This piece joins a warm elbow drive to the force sensor of a forearm cuff, on either arm. Distances are outward from the wearer's arm line and down from the elbow axis. The drive's flange faces inward at 78 mm out: 8 mm pilot, six M2.5 on 16 mm, two 3 mm dowels on 17.5 mm. The drive's housing ends at 61 mm out. The sensor is 36 mm across and 16 mm thick, with a 12 mm pilot 1.5 mm proud of either face, four M3 on 22 mm and side cable exit. It sits 127 mm down, with its cuff face 46 mm out. An inertial sensor with M3 holes 32 x 49 mm apart goes outside, 110 mm down. A fixed 5 mm pin, 19 mm from the axis and 32.5° above rearward, ends 53 mm out and must stop the elbow at 0 and 115°. Peak torque is 4.8 N m. Twenty a year.

The drive's warmth rules out PLA, so it is a PETG print, laid on its inner face; pilot and dowel holes are then reamed.

The plate is 9 mm thick and 50 mm wide and runs 2 mm inside the drive's housing. A 26 mm hub reaches the flange. The screws clamp 24 mm of plastic from a recess that takes a steel ring.

Crossed ribs on a 2.4 mm web join elbow and sensor. At peak each edge carries 4.8 / 0.047 = 102 N on 3 x 9 mm, about 4 MPa.

The force sensor sinks into a 38 mm seat whose floor is 62 mm out, which puts its far face at 46. Cable slots on both sides let one shape serve both arms. From 81 mm down the plate thickens to 68 mm out and carries four inserts for the inertial sensor.

The stop pin runs in a curved slot. It takes 4.8 / 0.019 = 253 N over 5 x 6 mm, about 8 MPa.

CAD program (FreeCAD, mm):

```python
"""Forearm."""

import math
import FreeCAD as App
import Part
from FreeCAD import Vector

OUT = Vector(0, 1, 0)
IN = Vector(0, -1, 0)
CLEAR = {2.5: 2.9, 3: 3.4, 4: 4.5, 5: 5.5}
SUNK_HEAD = {3: (6.72, 1.86, 2), 5: (11.2, 3.1, 3)}  # ISO 10642
INSERT_LENGTH = {2.5: 4, 3: 4, 4: 6}
LEAD_IN, RIB = 0.4, 2.4
PRINT_PLAY = 0.3
DOWEL_PRESS = 0.03
SLIP = 0.05
SMALL = dict(pilot=8, circle=16, thread=2.5, dowel=(3, 10), dowels=17.5)
DOWEL_OUT = 4
CLAMP_W = 6
CLAMP_GRIP = {"forearm": 24}
IMU_HOLES = (32, 49)
SENSOR_PILOT = 12
ELBOW_FACE = 78
STOP_PIN, STOP_PIN_R, STOP_PIN_Y = (5, 20), 19, 53  # the elbow's end stop
FORE_Y, FORE_HALF, FORE_SENSOR_Z, FORE_BOSS, FORE_FLOOR, FORE_HUB, FORE_IMU_Z = (50, 59), 25, -127, (-81, 68), 62, 26, -110
FORE_SENSOR = dict(d=36, circle=22, angles=[45, 135, 225, 315])
ELBOW_RANGE = (0, 115)


def polar(r, angle, centre=(0, 0)):
    return centre[0] + r * math.cos(math.radians(angle)), centre[1] + r * math.sin(math.radians(angle))


def ring(circle, count, first=0):
    return [polar(circle / 2, first + k * 360 / count) for k in range(count)]


def heading(p, q):
    return math.degrees(math.atan2(q[1] - p[1], q[0] - p[0]))


IMU_SCREWS = [(x * IMU_HOLES[0] / 2, y * IMU_HOLES[1] / 2) for x in (-1, 1) for y in (-1, 1)]


def on_y(y, points):
    return [Vector(x, y, z) for x, z in points]


def moved(points, by):
    return [(u + by[0], v + by[1]) for u, v in points]


def line(y, *points):
    return Part.LineSegment(*on_y(y, points)).toShape()


def arc(y, *points):
    return Part.Arc(*on_y(y, points)).toShape()


def prism(edges, height):
    return Part.Face(Part.Wire(edges)).extrude(OUT * height)


def round_corners(solid, r):
    """Fillet the edges that run along y."""
    return solid.makeFillet(r, [e for e in solid.Edges if e.BoundBox.YLength > 1])


def block(xs, ys, zs):
    size = [abs(s[1] - s[0]) for s in (xs, ys, zs)]
    return Part.makeBox(*size, Vector(min(xs), min(ys), min(zs)))


def bar(p, r, q, ys):
    """Two circles and the tangents between them."""
    way = heading(p, q)
    a, b, c, d = polar(r, way - 90, p), polar(r, way - 90, q), polar(r, way + 90, q), polar(r, way + 90, p)
    y = ys[0]
    return prism([line(y, a, b), arc(y, b, polar(r, way, q), c), line(y, c, d), arc(y, d, polar(-r, way, p), a)], ys[1] - y)


def stop_slot(r, pin, start, end, ys):
    """A pin on the radius r meets its ends at these angles."""
    spare = math.degrees(PRINT_PLAY / r)
    start, end, half = start + spare, end - spare, pin / 2 + PRINT_PLAY
    middle, y = (start + end) / 2, ys[0]
    inner, outer = r - half, r + half
    return prism([
        arc(y, polar(outer, start), polar(outer, middle), polar(outer, end)),
        arc(y, polar(outer, end), polar(half, end + 90, polar(r, end)), polar(inner, end)),
        arc(y, polar(inner, end), polar(inner, middle), polar(inner, start)),
        arc(y, polar(inner, start), polar(half, start - 90, polar(r, start)), polar(outer, start)),
    ], ys[1] - y)


def pocket(a, b, c, ys, rib=3):
    """A triangle of a truss: it stands half a rib inside its corners' lines."""
    sides = [math.dist(b, c), math.dist(c, a), math.dist(a, b)]
    centre = [sum(s * p[k] for s, p in zip(sides, (a, b, c))) / sum(sides) for k in (0, 1)]
    turning = (b[0] - a[0]) * (c[1] - a[1]) - (c[0] - a[0]) * (b[1] - a[1])
    keep = 1 - rib / 2 * sum(sides) / abs(turning)
    a, b, c = [tuple(m + keep * (v - m) for m, v in zip(centre, p)) for p in (a, b, c)]
    y = ys[0]
    return round_corners(prism([line(y, a, b), line(y, b, c), line(y, c, a)], ys[1] - y), 1)


def boss(points, way, d, height):
    return [Part.makeCylinder(d / 2, height, p, way) for p in points]


def bore(solid, points, way, *steps, lead=0):
    """Stepped holes in a face that looks along way; each step is (diameter, depth from the face)."""
    for p in points:
        top = 0
        if lead:
            r = steps[0][0] / 2
            solid = solid.cut(Part.makeCone(r + lead, r, lead, p, way * -1))
            top = lead
        for d, depth in steps:
            solid = solid.cut(Part.makeCylinder(d / 2, depth - top, p - way * top, way * -1))
            top = depth
    return solid


def countersink(solid, points, way, depth):
    return bore(solid, points, way, (CLEAR[3], depth), lead=(SUNK_HEAD[3][0] - CLEAR[3]) / 2)


def insert_holes(solid, points, way, d, beyond=2):
    return bore(solid, points, way, (d + 1, INSERT_LENGTH[d] + beyond))


def flange_dowels(module, first=0):
    return ring(module["dowels"], 2, first + 90)


def flange_holes(solid, module, y, back, grip):
    """A printed link's holes for a module's flange. y: its face, which looks outward."""
    dowel, long = module["dowel"]
    solid = bore(solid, [Vector(0, y - back, 0)], IN, (module["circle"] + CLAMP_W + PRINT_PLAY, back - grip))
    solid = bore(solid, on_y(y, ring(module["circle"], 6)), OUT, (CLEAR[module["thread"]], back))
    solid = bore(solid, on_y(y, flange_dowels(module)), OUT, (dowel - DOWEL_PRESS, long - DOWEL_OUT + 2), lead=0.2)
    return bore(solid, [Vector(0, y, 0)], OUT, (module["pilot"] + SLIP, back), lead=LEAD_IN)


def sensor_screws(sensor):
    return [polar(sensor["circle"] / 2, angle) for angle in sensor["angles"]]


def make_forearm():
    sensor, edge, top, low = (0, FORE_SENSOR_Z), FORE_HALF - 1.5, -24, FORE_BOSS[0] + 1
    imu_screws = on_y(FORE_BOSS[1], moved(IMU_SCREWS, (0, FORE_IMU_Z)))
    arm = bar((0, 0), FORE_HALF, sensor, FORE_Y)

    # the sensor's housing
    y = FORE_Y[1]
    a, b = (-FORE_HALF, FORE_BOSS[0]), (-FORE_HALF, FORE_SENSOR_Z)
    c, d = (FORE_HALF, FORE_SENSOR_Z), (FORE_HALF, FORE_BOSS[0])
    housing = prism([line(y, a, b), arc(y, b, (0, FORE_SENSOR_Z - FORE_HALF), c), line(y, c, d), line(y, d, a)], FORE_BOSS[1] - y)
    hub = boss([Vector(0, FORE_Y[1], 0)], OUT, FORE_HUB, ELBOW_FACE - FORE_Y[1])
    arm = arm.multiFuse([housing] + hub).removeSplitter()

    corners = [(-edge, top), (edge, top), (edge, low), (-edge, low)]
    for k in range(4):
        triangle = corners[k - 1], corners[k], (0, (top + low) / 2)
        arm = arm.cut(pocket(*triangle, (FORE_Y[1] - 3, FORE_Y[1])))
        arm = arm.cut(pocket(*triangle, (FORE_Y[0], FORE_Y[0] + 3.6)))  # the same toward the wearer

    # the stop pin's slot: the arm can't be driven past straight, nor until the cuffs meet
    ends = [90 + angle - sum(ELBOW_RANGE) / 2 for angle in ELBOW_RANGE]
    arm = arm.cut(stop_slot(STOP_PIN_R, STOP_PIN[0], *ends, (STOP_PIN_Y - 1, FORE_Y[1])))

    # pockets under the inertial sensor, around the bosses of its screws
    bosses = boss(imu_screws, IN, 9, FORE_BOSS[1] - FORE_FLOOR + 1)
    for way in (-1, 1):
        hollow = block(
            (way * RIB / 2, way * (FORE_HALF - RIB)),
            (FORE_Y[0], FORE_BOSS[1] - RIB),
            (FORE_BOSS[0] - RIB, FORE_SENSOR_Z + FORE_SENSOR["d"] / 2 + 1 + RIB),
        )
        hollow = round_corners(hollow, 2)
        for post in bosses:
            hollow = hollow.cut(post)
        arm = arm.cut(hollow)

    arm = flange_holes(arm, SMALL, ELBOW_FACE, ELBOW_FACE - FORE_Y[0], CLAMP_GRIP["forearm"])
    arm = bore(arm, on_y(FORE_Y[0], [sensor]), IN, (FORE_SENSOR["d"] + 2, FORE_FLOOR - FORE_Y[0]), (SENSOR_PILOT + 0.2, FORE_FLOOR - FORE_Y[0] + 2), lead=LEAD_IN)
    arm = arm.cut(block((-FORE_HALF - 1, FORE_HALF + 1), (FORE_Y[0], FORE_Y[0] + 9), (FORE_SENSOR_Z - 4.5, FORE_SENSOR_Z + 4.5)))  # the sensor's cable leaves here
    arm = countersink(arm, on_y(FORE_BOSS[1], moved(sensor_screws(FORE_SENSOR), sensor)), OUT, FORE_BOSS[1] - FORE_FLOOR)
    arm = insert_holes(arm, imu_screws, OUT, 3, 0.6)
    return arm.removeSplitter()


result = make_forearm()
Part.show(result)
```
